- Job: a bed for the moving hose of a carriage on a glass cutting table. The hose is 28 mm thick and unrolls along the bed as the carriage travels 4,140 mm.
- x runs along the table, with 0 at the operator's end. The fixed end of the hose enters at x = -4,400. Near the operator, the last 300 mm or so may hang free.
- Supports: three cross tubes, each 100 mm wide with a flat top at one level, centred at x = -190, -2,080 and -3,970.
- Across the table, 180 mm is free between a pedestal and a post. The hose's centre line runs 100 mm from the pedestal.
- Load: the hose's own weight, around 1 kg/m.
- Splinters and cutting oil fall from above.
- 20 a year.

The hose needs a smooth floor and two sides that stop it wandering; the load is next to nothing. A steel channel gives all three as bought, so the part is one saw cut from 100 x 80 x 3 section, open side up, and four drilled holes.

Inside it is 94 mm wide, which leaves 33 mm on each side of a 28 mm hose. The sides have two runs of hose to hold. The loop moves half as far as the carriage, so at the far end of the travel some 2.1 m of hose runs back above the bed and sags onto the lower run. There its centre lies 42 mm above the floor. A 60 x 30 x 3 section has sides of only 27 mm, 15 mm below that centre, and the upper run could slip off over them. These sides stand 77 mm above the floor, more than the 56 mm of two runs, and if the upper run rolls off the lower one, there is room for it to lie beside it. The channel clears the pedestal by 50 mm and the post by 30 mm.

The length is 4,300 mm, from x = -4,400 to -100. It bridges 1,790 mm between supports, and the upright sides make it stiff enough for that. S235 welds straight to the three cross tubes and is painted with them, so the channel needs no holes for its own fixing.

The fixed end of the hose has to be held, or the carriage would drag it along the bed. Two cable ties 7.6 mm wide hold it, through two pairs of 9 mm holes in the floor, at x = -4,380 and -4,340, 18 mm to each side of the hose's centre line. The holes are drilled before painting.

Splinters and oil gather on the floor and would wear the hose, so the bed has to be vacuumed out regularly.

The model, in CadQuery:

```python
"""Lower trough."""

import cadquery as cq

LOWER_TROUGH, LOWER_TROUGH_SPAN = (100, 80, 3), (-4400, -100)  # deep enough for two runs of the hose
HOSE_TIES_X, HOSE_TIE_Y, HOSE_TIE_HOLE = (-4380, -4340), 18, 9  # cable ties hold the hose's fixed end


def channel(section, start, end):
    """Extrudes a channel section along X."""
    w, h, wall = section
    return (
        cq.Workplane("YZ", origin=(start, 0, 0))
        .polyline([
            (-w / 2, 0),
            (w / 2, 0),
            (w / 2, h),
            (w / 2 - wall, h),
            (w / 2 - wall, wall),
            (-w / 2 + wall, wall),
            (-w / 2 + wall, h),
            (-w / 2, h),
        ])
        .close()
        .extrude(end - start)
    )


tie_holes = (
    cq.Workplane("XY")
    .pushPoints([(x, y) for x in HOSE_TIES_X for y in (-HOSE_TIE_Y, HOSE_TIE_Y)])
    .circle(HOSE_TIE_HOLE / 2)
    .extrude(LOWER_TROUGH[1])
)

result = channel(LOWER_TROUGH, *LOWER_TROUGH_SPAN).cut(tie_holes)
```
